A short vertical shaft passes up to 0.57 N·m at a crawl, and 0.33 N·m at 190 rpm, from a belt pulley down to a coupling, and takes the belt's 60 N side pull. With heights from the lower face of its lower bearing, two 6 × 13 × 5 ball bearings sit at 0 to 5 and 18 to 23 mm, lightly preloaded by a spring washer between them. The coupling hub (6 mm bore, one M3 set screw) lies from -8.2 to -1.8 mm; the pulley (6 mm bore, two M4 set screws at right angles, 38.4 mm up) lies from 24 to 43.3 mm, with the belt's middle at 29.9. One goes into each of 300 lift drives a year.

The bearings fix the middle of the shaft: a shoulder 7.5 mm across fills the 13 mm between their inner rings. The rings press on journals ground to 6.004 mm in one holding, so both run true to each other. Undercuts let them seat on the shoulder.

Outside each bearing a groove takes a retaining ring of size 5. The grooves, 5 mm in diameter, are the weakest sections. There 0.57 N·m gives 23 N/mm² in shear, and the belt's pull on a 6.9 mm lever about 34 N/mm² in bending. 303 stainless carries this easily and turns well.

Beyond the grooves the ends are 5.97 mm, so coupling and pulley slide on. Milled flats, 7 mm long, lie under the set screws: one at the coupling, two at right angles at the pulley. The screws cannot slip on them, and their burrs do not jam the bores.

The shaft is 51.7 mm long, with centre holes for turning and grinding.

The model, in build123d:

```python
"""Pulley shaft."""

import math
from build123d import *

JOURNAL_PRESS = 0.004
SHAFT_D = 6
SHAFT_END_D = 5.97
SHAFT_FLAT = 2.5
FLAT_L = 7
UNDERCUT_W, UNDERCUT_DEPTH = 0.8, 0.15  # at each ground shoulder
CENTRE_DEPTH = 1.8  # centre holes
CENTRE_R = CENTRE_DEPTH * math.tan(math.radians(30))
BOSS_L = 23
BEARING_W = 5
SHAFT_SHOULDER = 7.5
JOURNAL_D = SHAFT_D + JOURNAL_PRESS
CLIP_GROOVE_D = 5
CLIP_GROOVE_W = 0.75
CLIP_PLAY = 0.05
SHAFT_BELOW = 8.7
SHAFT_ABOVE = 43
CUT = Mode.SUBTRACT


def between(u0, u1, v0, v1, mode=Mode.ADD):
    """A rectangle in the open sketch, by its edges."""
    with Locations(((u0 + u1) / 2, (v0 + v1) / 2)):
        Rectangle(abs(u1 - u0), abs(v1 - v0), mode=mode)


def outline(*corners, mode=Mode.ADD):
    """A polygon in the open sketch."""
    area = sum(a[0] * b[1] - a[1] * b[0] for a, b in zip(corners, corners[1:] + corners[:1]))
    Polygon(*corners[::1 if area > 0 else -1], align=None, mode=mode)


def half_section(*corners):
    """The (radius, z) section of a turned piece."""
    with BuildSketch(Plane.XZ) as section:
        outline(*corners)
    return section.sketch


seat, end, groove, shoulder, undercut = JOURNAL_D / 2, SHAFT_END_D / 2, CLIP_GROOVE_D / 2, SHAFT_SHOULDER / 2, SHAFT_D / 2 - UNDERCUT_DEPTH

def half(length):
    """From the centre hole to the shoulder, in heights above the bearing's outer face."""
    return [(0, length - CENTRE_DEPTH), (CENTRE_R, length), (end - 0.5, length), (end, length - 0.5), (end, CLIP_PLAY + CLIP_GROOVE_W), (groove, CLIP_PLAY + CLIP_GROOVE_W), (groove, CLIP_PLAY),
            (seat, CLIP_PLAY), (seat, UNDERCUT_W - BEARING_W), (undercut, UNDERCUT_W - BEARING_W), (undercut, -BEARING_W), (shoulder, -BEARING_W)]

with BuildPart() as shaft:
    revolve(half_section(*[(r, -z) for r, z in half(SHAFT_BELOW)], *[(r, BOSS_L + z) for r, z in half(SHAFT_ABOVE - BOSS_L)[::-1]]), Axis.Z)
    with BuildSketch(Plane.YZ.offset(SHAFT_FLAT)):
        between(-seat, seat, -SHAFT_BELOW, FLAT_L - SHAFT_BELOW)
        between(-seat, seat, SHAFT_ABOVE - FLAT_L, SHAFT_ABOVE)
    extrude(amount=1, mode=CUT)
    with BuildSketch(Plane.XZ.offset(-SHAFT_FLAT)):
        between(-seat, seat, SHAFT_ABOVE - FLAT_L, SHAFT_ABOVE)
    extrude(amount=-1, mode=CUT)

result = shaft.part
```
